The front end of a geared actuator: it carries the output shaft's bearings, closes the gearhead and bolts the whole 640 g unit to a robot arm.

Zero is the ring gear's front face, forward positive, on the axis. The ring has a socket of 25.0 mm, 2 deep, and its four M3 screws come through on a 30.2 mm circle and reach 6.8 mm. The 8 mm shaft carries two bearings, 16 × 5 mm, between a collar at −1.3 mm and a shim at 9.7 mm; its clip ends at 10.7 mm and must not touch the arm.

The arm's face lies at 9 mm. It has a recess for a 22 mm pilot, 2 mm high, and four M3 screws on a 28 mm circle, 45 degrees from the others.

The arm pulls with 100 N across the shaft at 19 mm. Overloads reach 3.1 N m. Mass counts. 10,000 a year.

From −1.3 to 9.7 mm there are 11 mm for two 5 mm bearings, so a 1 mm shoulder with a 14 mm bore stands between them. Their centres are then 6 mm apart, and the pull at 19 mm loads the front one with 100 × 17.8 / 6 = 297 N. That makes true alignment matter more than strength: both 16 mm seats are turned in one chucking with the rear spigot, which centres the shaft on the gears.

The piece is round throughout, so I turn it from 6061-T6 bar, which is light and holds M3 threads well. It is 36 mm across and 9 mm long between its faces.

The front seat runs on through the 22 mm pilot to 11 mm. Shim and clip lie inside it, 0.3 mm below its end, so the arm can't touch them. The ring gear's screws have through threads. The arm's have 6 mm of thread in blind holes 7 mm deep, which keeps the gearhead closed there.

The model, in OpenSCAD:

```openscad
// Bearing housing. Its face on the ring gear is z = 0.

$fn = 96;

LEAD_IN = 0.3;
PILOT_PLAY = 0.01;
M3 = 3;
PITCH = 0.5;
PILOT_D = 22;
PILOT_H = 2;
BEARING_D = 16;  // 688
BEARING_W = 5;
NOSE_D = 36;
NOSE_L = 9;
SPIGOT_D = 25;
SPIGOT_H = 1.3;
GEAR_SCREW_CIRCLE = 30.2;
MOUNT_CIRCLE = 28;  // 36 mm gearhead face: four M3 on 28
MOUNT_THREAD_L = 6;
MOUNT_DRILL_L = 7;
SHOULDER_D = 14;
SHOULDER_W = 1;
eps = 0.01;

shoulder = BEARING_W - SPIGOT_H;

// Half of a round piece, from [diameter, z] points.
module half_section(points) {
    polygon([for (p = points) [p[0] / 2, p[1]]]);
}

// A bore with a lead-in at its mouth.
module seat_section(d, mouth, floor_z) {
    inward = sign(floor_z - mouth);
    half_section([
        [0, mouth - inward * eps],
        [d + 2 * LEAD_IN, mouth - inward * eps],
        [d + 2 * LEAD_IN, mouth],
        [d, mouth + inward * LEAD_IN],
        [d, floor_z],
        [0, floor_z]
    ]);
}

// A round boss with a lead-in at its tip.
module spigot_section(d, root, tip, edge = LEAD_IN) {
    outward = sign(tip - root);
    half_section([
        [0, root - outward * eps],
        [d, root - outward * eps],
        [d, tip - outward * edge],
        [d - 2 * edge, tip],
        [0, tip]
    ]);
}

module nose_section() {
    half_section([
        [0, 0],
        [NOSE_D - 2 * LEAD_IN, 0],
        [NOSE_D, LEAD_IN],
        [NOSE_D, NOSE_L - LEAD_IN],
        [NOSE_D - 2 * LEAD_IN, NOSE_L],
        [0, NOSE_L]
    ]);
}

module housing_section() {
    difference() {
        union() {
            nose_section();
            spigot_section(SPIGOT_D - PILOT_PLAY, 0, -SPIGOT_H);
            spigot_section(PILOT_D - PILOT_PLAY, NOSE_L, NOSE_L + PILOT_H);  // 22 mounting pilot
        }
        seat_section(BEARING_D, -SPIGOT_H, shoulder);
        seat_section(BEARING_D, NOSE_L + PILOT_H, shoulder + SHOULDER_W);
        translate([0, -SPIGOT_H - eps])
            square([SHOULDER_D / 2, SPIGOT_H + NOSE_L + PILOT_H + 2 * eps]);
    }
}

module gear_holes() {
    for (k = [0:3])
        rotate(90 * k)
            translate([GEAR_SCREW_CIRCLE / 2, 0, -eps])
                cylinder(d = M3, h = NOSE_L + 2 * eps);
}

module mount_holes() {
    for (k = [0:3])
        rotate(45 + 90 * k)
            translate([MOUNT_CIRCLE / 2, 0, NOSE_L]) {
                translate([0, 0, -MOUNT_THREAD_L])
                    cylinder(d = M3, h = MOUNT_THREAD_L + eps);
                translate([0, 0, -MOUNT_DRILL_L])
                    cylinder(d = M3 - PITCH, h = MOUNT_DRILL_L + eps);
            }
}

difference() {
    rotate_extrude() housing_section();
    gear_holes();
    mount_holes();
}
```
